- Houses the two bearings of a robot's wrist-roll axis. The wrist must pull out of the forearm as a unit.
- Datum: the forearm's front face, x outward.
- Forearm wall: 36 mm bore from x −10 to 0. Behind it a gear case has a 36 mm bore from x −23 to −10, lined up with the wall's by a setting plug while its screws are tightened.
- Two M4 grub screws reach in through the wall at x −5, from opposite sides.
- The heads of the gear case's screws lie in the front face, up to 25.6 mm from the axis, and should be covered. The forearm is 54 mm thick there.
- Bearings: 20 × 32 × 7 mm, shielded. The front one arrives already on its shaft.
- Load: about 4 N m of bending with the arm level.
- 2 needed a year.

Bending is taken by the distance between the bearings, so I set them at the two ends. Their centres are 22 mm apart, and 4 N m becomes 4 / 0.022 = 182 N on each.

The outside is 35.96 mm in front and behind, a close slide in both bores, so it keeps forearm and gear case in line. A 54 mm flange, 6 mm thick, stops it at the front and hides the screw heads. So the gear case's screws can't be reached once it is in: tighten them first, with a 35.98 mm setting plug through both bores.

The rear seat is 31.98 mm, for a press fit. The front seat is 32.02 mm: that bearing comes in on the shaft, and pressing its outer ring would load the balls, so it slides and is held by retaining compound.

The grub screws bite in a groove 1 mm deep, so burrs can't jam the part. It lies over the 28 mm middle bore, where 3 mm of wall is left. All of it is turned from 6061-T6 bar in two set-ups.

The part in build123d (millimetres):

```python
"""Cartridge. Its axis is z, outward, and the forearm's front face lies at z = 145, so the brief's x is z - 145."""

import math
from collections import namedtuple
from functools import cache
from build123d import *

CUT = Mode.SUBTRACT
UP = (0, 0, 1)
OUT = (1, 0, 0)
SIDES = (-1, 1)
PITCH = {2: 0.4, 2.5: 0.45, 3: 0.5, 4: 0.7, 5: 0.8, 6: 1, 8: 1.25}
SLIP, LEAD_IN = 0.04, 0.5  # play of the outside in its bores, and twice that of the bonded seat; chamfer
TIGHT = 0.02
FORE_T = 54
FORE_FRONT = 145
FORE_TIP = 30
CARTRIDGE_X = 122
CARTRIDGE_D = 36
CARTRIDGE_FLANGE = 6
B6804 = (20, 32, 7)


def outline(corners):
    """A polygon; a corner (x, y, r) is rounded."""
    with BuildSketch() as sketch:
        Polygon(*[c[:2] for c in corners], align=None)
        for x, y, r in (c for c in corners if len(c) == 3):
            fillet(sketch.vertices().sort_by_distance((x, y, 0))[0], r)
    return sketch.sketch


def spin(corners, place=Location(), mode=Mode.ADD):
    """Revolves a half section in (r, z) about the z of a place."""
    revolve(place * (Plane.XZ * outline(corners)), Axis(place.position, Plane(place).z_dir), mode=mode)


def axis_at(point, z, x=None):
    """A place whose z points along z."""
    return Plane(origin=point, z_dir=z, x_dir=x or (OUT if abs(z[0]) < 1e-6 else UP)).location


Turned = namedtuple("Turned", "start outer inner chamfer", defaults=((), LEAD_IN))


def flank(shape, inside=False):
    """One side of a turned piece as (r, z), with a chamfer on each free edge."""
    steps, way, z, line = (shape.inner if inside else shape.outer), (-1 if inside else 1), shape.start, []
    steps = steps or [(0, shape.outer[-1][1])]
    for k, (d, end) in enumerate(steps):
        for near, at, inward in ((k - 1, z, 1), (k + 1, end, -1)):
            drop = way * (d - steps[near][0]) / 2 if 0 <= near < len(steps) else math.inf
            c = min(shape.chamfer, abs(end - z) / 3) if d and drop > 1.5 * shape.chamfer else 0
            line += ([(d / 2 - way * c, at), (d / 2, at + inward * c)] if c else [(d / 2, at)])[::inward]
        z = end
    return line


def lathe(shape):
    spin(flank(shape) + flank(shape, inside=True)[::-1])


Hole = namedtuple("Hole", "at along d depth kind through head", defaults=("clear", True, None))


def tapped(at, along, size, depth, through=False):
    return Hole(at, along, size, depth, "tapped", through)


def pilot(hole):
    """Diameter and depth of the drilling that comes first."""
    d = {"tapped": round((hole.d - PITCH.get(hole.d, 0)) * 20) / 20, "reamed": round((hole.d - 0.2) * 20) / 20, "clear": hole.d}[hole.kind]
    return d, hole.depth + (0 if hole.through else {"tapped": 2 * PITCH.get(hole.d, 0), "reamed": 1, "clear": 0}[hole.kind])


def drill(holes):
    tools = []
    for hole in holes:
        r, (d, deep) = hole.d / 2, pilot(hole)
        if isinstance(hole.head, tuple):
            mouth = [(hole.head[0] / 2, 0), (hole.head[0] / 2, hole.head[1]), (r, hole.head[1])]
        else:
            mouth = [(hole.head / 2, 0), (r, hole.head / 2 - r)] if hole.head else [(r, 0)]
        step = [(d / 2, hole.depth), (d / 2, deep)] if deep > hole.depth else []
        section = [(0, 0), *mouth, (r, hole.depth), *step, (0, deep + (0 if hole.through else 0.3 * d))]
        tools.append(axis_at(hole.at, hole.along) * hole_solid(tuple(section)))
    add(tools, mode=CUT)


@cache
def hole_solid(section):
    with BuildPart() as solid:
        spin(section)
    return solid.part


CARTRIDGE_SCREWS = [tapped((FORE_FRONT - 5, 0, s * (FORE_TIP + 1)), (0, 0, -s), 4, FORE_TIP + 2 - CARTRIDGE_D / 2, through=True) for s in SIDES]
CARTRIDGE_END = FORE_FRONT + CARTRIDGE_FLANGE
ROLL_BEARING_X = (CARTRIDGE_X, CARTRIDGE_END - B6804[2])
CARTRIDGE_GROOVE, GROOVE_X = CARTRIDGE_D - 2, [CARTRIDGE_SCREWS[0].at[0] + s * 2.2 for s in SIDES]  # takes the grub screws' tips
CARTRIDGE = Turned(CARTRIDGE_X, [(CARTRIDGE_D - SLIP, GROOVE_X[0]), (CARTRIDGE_GROOVE, GROOVE_X[1]), (CARTRIDGE_D - SLIP, FORE_FRONT), (FORE_T, CARTRIDGE_END)], [(B6804[1] - TIGHT, CARTRIDGE_X + B6804[2]), (28, ROLL_BEARING_X[1]), (B6804[1] + SLIP / 2, CARTRIDGE_END)])
shape = CARTRIDGE
holes = ()

with BuildPart() as piece:
    lathe(shape)
    if holes:
        drill(holes)

result = piece.part
```
